A pallet platform hangs on chains between four posts, and at each corner something must carry the guide rollers that keep it from swinging. Design that carrier; we need 240 a year.

Measure from the post's inner face. The platform's edge beam, 100 high, has its face 100 mm away, and its top lies 4 below the deck. Two 52 mm rollers on M16 eccentric studs run on the post, their axes 26.3 from its face. One belongs above the deck and one below. You may go 250 above the deck and 120 below it.

At the bottom of its travel the platform comes to rest on steel blocks that reach 40 out from each post, so your part lands on one with a quarter of 22.6 kN. A fork truck's shove gives 1.1 kN at one roller. The hall is dusty.

The part has to hold two roller studs, land on a block and join a beam face. One flat plate standing square to the post does all three, so I laser-cut it from 12 mm S235 and weld its lower rear edge to the beam.

The stud holes are 16.5 mm and 220 apart, because a longer base lets the platform tilt less for the same roller play. The plate's edge stays 3 mm off the post.

Landing is the heavier case: 5.6 kN about 80 mm from the weld is 0.45 kNm. Over the 96 mm of plate height on the beam that gives 25 MPa. The shove at the upper roller, 160 above the deck, gives only 9 MPa where the plate is 97 wide, so above the deck it tapers to 47. The lower edge is straight, to sit flat on the block.

The part in build123d (millimetres):

```python
"""Guide plate. y runs from the post's outer face, so its inner face is at 100; z runs up from the floor, with the deck at 960; x is across the plate's thickness, from its middle."""

from build123d import *

POST = 100
DECK_Z = 960
DECK_Y = 200
GUIDE_ROLLER_D = 52
GUIDE_ROLLERS_Z = (900, 1120)
GUIDE_PLATE_FOOT = 860
GUIDE_ROLLER_Y = POST + GUIDE_ROLLER_D / 2 + 0.3       # as set by the eccentric studs
CUT = Mode.SUBTRACT


def across(axis, a, b):
    return {"X": Plane.YZ.offset(min(a, b)), "Y": Plane.XZ.offset(-max(a, b)), "Z": Plane.XY.offset(min(a, b))}[axis]


def rounds(axis, d, a, b, *centres, mode=Mode.ADD):
    with BuildSketch(across(axis, a, b)) as section:
        with Locations(*(centres or [(0, 0)])):
            Circle(d / 2)
    extrude(section.sketch, abs(b - a), mode=mode)


def holes(axis, d, a, b, *centres):
    rounds(axis, d, a, b, *centres, mode=CUT)


def outline(axis, a, b, *corners, mode=Mode.ADD):
    """A polygon of corners (u, v), or (u, v, radius)."""
    plane = across(axis, a, b)
    with BuildSketch(plane) as section:
        Polygon(*[c[:2] for c in corners], align=None)
        for u, v, r in (c for c in corners if len(c) == 3):
            fillet(section.vertices().sort_by_distance((u, v, 0))[0], r)
    extrude(section.sketch, abs(b - a), dir=plane.z_dir, mode=mode)


high = GUIDE_ROLLERS_Z[1]
with BuildPart() as p:
    outline("X", -6, 6, (POST + 3, GUIDE_PLATE_FOOT, 5), (DECK_Y, GUIDE_PLATE_FOOT), (DECK_Y, DECK_Z), (150, high + 30, 10), (POST + 3, high + 30, 10))
    holes("X", 16.5, -6, 6, *[(GUIDE_ROLLER_Y, z) for z in GUIDE_ROLLERS_Z])

result = p.part
```
